- A trunk belt holds a child of up to 60 kg on a padded therapy bed. This part, hidden in the pad, anchors both belt ends and takes the screws that hold the pad.
- Datum: centre of the upper face of the pad's 12 mm wooden board; x across the bed, z up.
- Pad screws: M5 from below at x = ±29, y = ±60, standing 5 mm out of the board.
- Two more holes for M5 screws pass the board at x = ±186, y = 0.
- Belt clips: one M5 screw at each end, along x, at z = 20. The clip lies on a 1.5 mm cover whose outer face is at x = ±210.
- Foam covers everything, up to z = 66.5.
- Load: at worst the whole weight on one belt, 300 N upward at each end, at x = 213.
- Needed: 300 a year.

One piece of 5 mm S235 can be both nut plate and belt anchor: laser-cut, bent twice, tapped M5 and zinc-plated. Five millimetres give an M5 thread enough turns without loose nuts under the foam.

A 78 × 140 mm middle takes the four pad screws. It has two windows of 36 × 40 mm. A 30 mm wide strip runs out to each side and turns up into an ear, whose outer face at x = 208.5 lies against the inside of the cover. The ears rise 30 mm, with rounded corners toward the foam.

The screws at x = ±186 matter most. Without them the belt would bend the strip where it leaves the middle: 300 N × 174 mm = 52 N m, or about 420 MPa, well past yield. With them the lever at the screw hole is 27 mm, and the stress there is about 80 MPa. The 52 N m still act where the strip leaves the middle, but the board now bends with the strip and shares them: birch plywood 12 mm thick and 149 mm wide, at about 7 GPa, is 2.3 times as stiff as the strip. The strip keeps about 16 N m, or 130 MPa. That is its highest stress, and still well under the yield of 235 MPa. The board takes the other 36 N m at about 10 MPa, which plywood bears easily.

CAD program (CadQuery, mm):

```python
"""Pad plate."""

import math
import cadquery as cq

PLY_T = 12
VINYL_T = 1.5
PAD_HALF = 210
BLOCK_PITCH = 120
PAD_SCREW_X = 29
ANCHOR_H, PAD_PLATE_T = 32, 5
EAR_SCREW_X = 186
UP = (True, True, False)


def pad_screws():
    return [(i * PAD_SCREW_X, j * BLOCK_PITCH / 2) for i in (-1, 1) for j in (-1, 1)]


def ear_screws():
    return [(s * EAR_SCREW_X, 0) for s in (1, -1)]


t, reach = PAD_PLATE_T, PAD_HALF - VINYL_T - 2 * PAD_PLATE_T

windows = (
    cq.Workplane("XY")
    .rarray(1, 76, 1, 2)
    .rect(36, 40)
    .extrude(t)
    .edges("|Z")
    .fillet(6)
)
plate = (
    cq.Workplane("XY")
    .box(2 * PAD_SCREW_X + 20, BLOCK_PITCH + 20, t, centered=UP)
    .edges("|Z")
    .fillet(6)
    .union(cq.Workplane("XY").box(2 * reach, 30, t, centered=UP))
    .cut(windows)
    .cut(cq.Workplane("XY").pushPoints(pad_screws() + ear_screws()).circle(5 / 2).extrude(t))
)

# Ear: the bend and its upright flange
c = math.sqrt(0.5)
ear = (
    cq.Workplane("XZ")
    .moveTo(reach, 0)
    .threePointArc((reach + 2 * t * c, 2 * t * (1 - c)), (reach + 2 * t, 2 * t))
    .lineTo(reach + 2 * t, 2 * t + 20)
    .lineTo(reach + t, 2 * t + 20)
    .lineTo(reach + t, 2 * t)
    .threePointArc((reach + t * c, 2 * t - t * c), (reach, t))
    .close()
    .extrude(15, both=True)
    .edges("|X and >Z")
    .fillet(8)
    .cut(
        cq.Workplane("YZ", origin=(reach + t, 0, ANCHOR_H - PLY_T))
        .circle(5 / 2)
        .extrude(t)
    )
)

result = plate.union(ear).union(ear.mirror("YZ"))
```
